- Post between a machine's deck and its control box; all leads to the box and the drive run up inside.
- Datum: floor of the socket in the foot flange. The head flange's socket faces it, its floor 404.5 mm higher.
- Both sockets: 42.8 mm across, 3 mm deep, for welding. Both flanges have a 36 mm way through the middle.
- Inside: eight leads and air tubes, 2.8 to 7 mm thick, pulled through after welding.
- Load: a box of under 8 kg, and a 100 N push on its stop button, about 450 mm above the foot.
- In full view, wiped daily.
- 25 a year.

Standard pipe of 42.4 mm fits the sockets with a little room for the weld, so the free choice is the wall. It must leave more than the flanges' 36 mm way, or the leads would catch on the pipe's end. A 2 mm wall gives a 38.4 mm bore.

That wall is stiff enough. A 100 N push at 450 mm makes 45 N m, which is 18 MPa in the pipe, and the box gives about 0.3 mm. Nobody will feel that when pressing a button.

I use stainless 304 pipe, sawn square to 404.5 mm, so that both ends rest on their socket floors and the length needs no setting at the weld. There are no holes in its side: the leads enter and leave through the flanges, and the outside stays plain for polishing after welding.

The model, in build123d:

```python
"""Pole tube."""

from build123d import *

UP = (0, 0, 1)
RIGHT = (1, 0, 0)


def place(at, z=UP, x=None):
    """A frame at a point, with its z along a direction."""
    return Plane(at, x_dir=x or (RIGHT if z[2] else UP), z_dir=z).location


DECK_Z = 620
SKIN = 1.5
SOCKET = 3  # a welded tube sits so deep in its flange
POLE_D = 42.4
POLE_WALL = 2
POLE_FOOT_T = 10
POLE_HEAD_T = 8
BOX_Z = 1152.5
BOX_H = 235
BOX_FLOOR = BOX_Z - BOX_H / 2 + SKIN
POLE_Z, POLE_TOP = DECK_Z + POLE_FOOT_T - SOCKET, BOX_FLOOR - POLE_HEAD_T + SOCKET
ON_END = (Align.CENTER, Align.CENTER, Align.MIN)


def peg(d, length, at=(0, 0, 0), way=UP, mode=Mode.ADD):
    """A cylinder that starts at a point."""
    with Locations(place(at, way)):
        Cylinder(d / 2, length, align=ON_END, mode=mode)


def disc(d, z0, z1, mode=Mode.ADD):
    """A cylinder on the z axis."""
    peg(d, z1 - z0, (0, 0, z0), UP, mode)


def pipe(d, wall, length):
    disc(d, 0, length)
    disc(d - 2 * wall, 0, length, Mode.SUBTRACT)


with BuildPart() as tube:
    pipe(POLE_D, POLE_WALL, POLE_TOP - POLE_Z)

result = tube.part
```
